Two of these carry a locating pin in a welding fixture and slide 40 mm, driven by a common piston. Heights in mm from the lower end.

1. Piston: a 12 mm seat, 4.5 deep, and an M6 screw that enters by 8.7.
2. Lower gland, 12 mm bore: it covers 48 to 67.3 with the rod down, and 40 less with it up.
3. Upper bush, 16 mm bore: 121.5 to 133.5 with the rod down, and 40 less with it up. A scraper follows up to 138.5.
4. A 6 mm fitted cross pin at 73 links both rods.
5. Pin carrier, flat-backed, 38 high: M6 thread at 164, dowels of 6 at 151.5 and 176.5.
6. Side load 100 N at 168.5, square to the carrier's flat back, with the rod up, held at 87.5 and 20.
7. The rod is put in from above, through the scraper. Weld spatter. 2,000 a year.

Spatter and long sliding call for a hard surface: hardened shaft steel, turned and milled, then ground in one holding and chromed on the round faces. Ground sizes are 15.95 and 11.95 mm, which leaves room for the chrome.

The 12 mm stem ends at 69 mm, above the gland's highest need. A 15 mm waist follows, and the cross pin's hole lies in it, so its edge cannot cut the scraper's lips on the way in. The full 16 mm starts at 78.8 mm, below the bush even with the rod up.

The 11.4 mm grinding relief under the waist is the weakest section. The lower guide gives 120 N, so the moment at 69 is 120 × 49 = 5,880 N·mm. Over about 145 mm³ that is 40 MPa. The cross hole runs parallel to the flat, so the side load leaves it on the neutral axis: 120 × 53 = 6,360 N·mm over about 297 mm³ is 21 MPa. A load along the cross pin would find only 135 mm³ there, which is 47 MPa.

For the carrier, a flat 39.5 mm long lies 3 mm from the axis. It stays outside the scraper. A counterbore behind it leaves a 6 mm web under the screw's head.

CAD program (CadQuery, mm):

```python
"""Rod."""

import math
import cadquery as cq

M6_D, M6_DRILL, M6_MOUTH, M6_CLEAR = 6, 5, 6.6, 6.6
DRILL_POINT = 140
EDGE = 0.3  # edge break
TUBE_H = 56
SPIGOT_H = 1
CAP_H = 14
HOUSING_H = 92
DOWEL_D = 6
PISTON_H = 12
STEM_SEAT_DEPTH = 4.5
BUMPER_H = 3
BUMPER_SUNK = 2
ROD_D, STEM_D = 15.95, 11.95  # ground sizes; 16 f7 and 12 f7 once chromed
ROD_PROJECTION, ROD_CHAMFER = 45, 0.7
STEM_L = 69
WAIST_D, WAIST_L, WAIST_LEAD_L, WAIST_EDGE = 15, 8, 1.8, 0.2  # keeps the cross pin's hole off the scraper's lips, and leads them onto the rod
STEM_LEAD_L, STEM_LEAD = 1.2, 0.35  # lead-in for the lip seal
STEM_RELIEF_D, STEM_RELIEF_W = 11.4, 1.1  # grinding relief
STEM_HOLE_DEPTH, STEM_HOLE_DRILLED = 10.5, 13.5
FLAT_Y, FLAT_L = 3, 39.5
PIN_HOLE_FIRST, PIN_HOLE_PITCH = 7, 12.5  # pin carrier face: 2 x 6 H7 and one M6 screw
PIN_CBORE_D, PIN_CBORE_Y = 12, -3
BRIDGE_SEAT_D = 6
Z_TUBE = CAP_H
Z_HOUSING = Z_TUBE + TUBE_H
Z_PISTON = Z_TUBE + SPIGOT_H + BUMPER_H - BUMPER_SUNK
Z_ROD = Z_PISTON + PISTON_H - STEM_SEAT_DEPTH
ROD_L = Z_HOUSING + HOUSING_H + ROD_PROJECTION - Z_ROD
PIN_HOLES = [ROD_L - PIN_HOLE_FIRST - k * PIN_HOLE_PITCH for k in range(3)]
BRIDGE_HOLE = STEM_L + WAIST_L / 2


def point_length(d, angle=DRILL_POINT):
    return d / 2 / math.tan(math.radians(angle / 2))


def turned(*profile):
    """A solid of revolution about z, from (radius, z) corners."""
    return cq.Workplane("XZ").polyline(profile).close().revolve(360, (0, 0, 0), (0, 1, 0))


def tapped_hole(depth, drilled):
    """The room of a blind M6 thread below z = 0: chamfer, thread, core hole."""
    return turned((0, 0), (M6_MOUTH / 2, 0), (M6_D / 2, (M6_D - M6_MOUTH) / 2), (M6_D / 2, -depth), (M6_DRILL / 2, -depth),
                  (M6_DRILL / 2, -drilled), (0, -drilled - point_length(M6_DRILL)))


rod_r, waist_r, stem_r, relief_r = ROD_D / 2, WAIST_D / 2, STEM_D / 2, STEM_RELIEF_D / 2
rod = turned((0, 0), (stem_r - STEM_LEAD, 0), (stem_r, STEM_LEAD_L), (stem_r, STEM_L - STEM_RELIEF_W),
             (relief_r, STEM_L - STEM_RELIEF_W), (relief_r, STEM_L), (waist_r - WAIST_EDGE, STEM_L), (waist_r, STEM_L + WAIST_EDGE),
             (waist_r, STEM_L + WAIST_L), (rod_r, STEM_L + WAIST_L + WAIST_LEAD_L),
             (rod_r, ROD_L - ROD_CHAMFER), (rod_r - ROD_CHAMFER, ROD_L), (0, ROD_L))
rod = rod.cut(tapped_hole(STEM_HOLE_DEPTH, STEM_HOLE_DRILLED).rotate((0, 0, 0), (1, 0, 0), 180))
rod = (
    rod.copyWorkplane(cq.Workplane("ZY", origin=(-waist_r, 0, 0)))  # parallel to the flat
    .pushPoints([(BRIDGE_HOLE, 0)])
    .cskHole(BRIDGE_SEAT_D, BRIDGE_SEAT_D + 2 * EDGE, 90)
)

# seat of the pin carrier
flat = cq.Workplane("ZX", origin=(0, FLAT_Y, 0))
rod = rod.cut(flat.moveTo(ROD_L, 0).rect(2 * FLAT_L, 2 * ROD_D).extrude(ROD_D))
for z, d in zip(PIN_HOLES, (DOWEL_D, M6_CLEAR, DOWEL_D)):
    rod = (
        rod.copyWorkplane(cq.Workplane("ZX", origin=(0, FLAT_Y, 0)))
        .pushPoints([(z, 0)])
        .cskHole(d, d + 2 * EDGE, 90)
    )

# screw head's counterbore, and the edge break of the hole in its floor
rod = rod.cut(cq.Workplane("XZ", origin=(0, PIN_CBORE_Y, PIN_HOLES[1])).circle(PIN_CBORE_D / 2).extrude(ROD_D))
rod = rod.edges(
    cq.selectors.BoxSelector(
        (-M6_CLEAR / 2 - 1, PIN_CBORE_Y - 0.1, PIN_HOLES[1] - M6_CLEAR / 2 - 1),
        (M6_CLEAR / 2 + 1, PIN_CBORE_Y + 0.1, PIN_HOLES[1] + M6_CLEAR / 2 + 1),
        boundingbox=True,
    )
).chamfer(EDGE)

result = rod
```
